When the hose is off, screws and scraps can fall through a gripper's open connector into its vacuum chamber, where small valves work. This part stops them.

- It lies in a round seat, 58 mm across, round a 52 mm opening.
- The connector's pilot ends 0.8 mm above the seat's floor and keeps the part in. No other fastening is foreseen.
- Anything more than 4 mm across must be held back.
- 300 l/min of air passes upward, and the pressure loss should stay negligible beside the working vacuum of 30 kPa.
- Board dust; it must not rust or need care.
- Yearly need: 600.

A flat perforated disc is enough, since the connector already traps it. I cut it by laser from 0.5 mm stainless 304, which needs no coating. At 600 a year a punch for so many holes is not worth its cost.

The disc is 57.6 mm across, 0.2 mm clear all round, and has 0.3 mm of play in height, so it never holds the connector off its seat.

The holes are 3 mm at a pitch of 4 mm in a triangular pattern, with 1 mm of metal between them. All 139 lie inside the 52 mm opening, and the rim stays whole where it rests. Their 980 mm² pass 300 l/min at about 5 m/s, a loss of some tens of pascals.

The part in build123d (millimetres):

```python
"""Port screen."""

from math import radians, sin, sqrt
from build123d import *

PORT_BORE = 52
PILOT_D = 58
PILOT_PLAY = 0.4
SCREEN_D = PILOT_D - PILOT_PLAY
SCREEN_T = 0.5
SCREEN_HOLE = 3
SCREEN_PITCH = 4
SCREEN_HOLES = [
    (x, y)
    for j in range(-7, 8)
    for i in range(-7, 8)
    for x, y in [((i + j % 2 / 2) * SCREEN_PITCH, j * SCREEN_PITCH * sin(radians(60)))]
    if sqrt(x * x + y * y) < (PORT_BORE - SCREEN_HOLE) / 2
]

with BuildPart() as screen:
    with BuildSketch():
        Circle(SCREEN_D / 2)
        with Locations(*SCREEN_HOLES):
            Circle(SCREEN_HOLE / 2, mode=Mode.SUBTRACT)
    extrude(amount=SCREEN_T)

result = screen.part
```
